Please design the bracket that guides a prize game's striker rod. The origin is on the rod's axis, at the bracket's lower end: x right, y toward the drive box, z up.

The 6 mm rod runs in two bought flanged bushes, 8 mm outside, reaching 5 mm in from their flanges. A crosshead on it, 30 wide and 12 high, has its front face at y -10.6. It travels 54 mm and mustn't turn.

The drive box's face is at y 36, with M4 threads at x ±51, z 26 and 54; it's 122 mm wide. The connecting link moves behind the crosshead from y 13.2, and a crank screw's head comes as near as y 10.7 above the bracket. There's 60 mm free in front of the rod.

The striker must be adjustable sideways by 1.5 mm each way. It can be pushed sideways with 12 N, 140 mm below the origin. 500 a year.

One folded sheet can hold both bushes, stop the rotation and reach the box. It's 2 mm DC01, bent to a hat section whose web stands in front of the rod, with two ears folded back from the web for the bushes.

The height follows from the travel: 54 of stroke, 12 of crosshead, 5 for each bush and 2 mm spare at each end make 80 mm. The web's inner face is at y -11, 0.4 mm from the crosshead, which slides along it and can't turn.

The ears end at y 8, which keeps them 2.7 mm from the crank screw's head. The bushes' middles are 76 mm apart, so 12 N at the tip puts about 34 N on the lower one.

The flanges have slots 8 mm wide and 4.5 high, giving the M4 screws 2 mm each way for aiming. After bending, both 8 mm seats are reamed in one pass, so they're in line whatever the bends did. Then it's powder coated, with the seats masked.

The part in OpenSCAD (millimetres):

```openscad
// Rod guide.

$fn = 96;

THICK = 2.0;
CLEAR_M4 = 4.5;
BOX_X = 61;
BOX_FRONT = -234;
PUSHER_Y = -270;
GUIDE_BUSH = 8;
GUIDE_Z = 1574;
GUIDE_TOP = 1654;
GUIDE_Y = -283;
GUIDE_X = 40;
GUIDE_SCREWS = [for (x = [-51, 51], z = [1600, 1628]) [x, z]];

web = GUIDE_Y - PUSHER_Y;
wall = BOX_FRONT - PUSHER_Y - THICK;
h = GUIDE_TOP - GUIDE_Z;
flange_y = 8;
flange_x = 12;
spare = 20;  // the profiles run on past the sheet's ends, which are then cut square
eps = 0.01;

// An area with bends of radius t inside and 2t outside the sheet.
module bent_area(points, t) {
    offset(r = 2 * t) offset(delta = -2 * t)
        offset(r = -t) offset(delta = t)
            polygon(points);
}

// The section of a bent sheet: the metal lies just inside the area's edge.
module strip(points, t) {
    difference() {
        bent_area(points, t);
        offset(r = -t) bent_area(points, t);
    }
}

module bracket_section() {
    intersection() {
        strip([
            [-BOX_X - spare, wall], [-GUIDE_X, wall], [-GUIDE_X, web],
            [GUIDE_X, web], [GUIDE_X, wall], [BOX_X + spare, wall],
            [BOX_X + spare, wall + spare], [-BOX_X - spare, wall + spare]
        ], THICK);
        translate([-BOX_X, web - 1])
            square([2 * BOX_X, wall + 2 * THICK - web + 1]);
    }
}

module guide_section() {
    intersection() {
        strip([
            [flange_y + spare, h], [web, h],
            [web, 0], [flange_y + spare, 0]
        ], THICK);
        translate([web - 1, -1])
            square([flange_y - web + 1, h + 2]);
    }
}

module slot(w, d, r) {
    offset(r = r) square([w - 2 * r, d - 2 * r], center = true);
}

difference() {
    union() {
        translate([0, 0, 14])
            linear_extrude(height = h - 28)
                bracket_section();
        translate([-flange_x, 0, 0])
            rotate([90, 0, 90])
                linear_extrude(height = 2 * flange_x)
                    guide_section();
    }

    translate([0, 0, -eps])
        cylinder(d = GUIDE_BUSH, h = h + 2 * eps);

    // slots for aiming the pin
    for (s = GUIDE_SCREWS)
        translate([s[0], wall + THICK + eps, s[1] - GUIDE_Z])
            rotate([90, 0, 0])
                linear_extrude(height = THICK + 2 * eps)
                    slot(8, CLEAR_M4, 2.2);
}
```
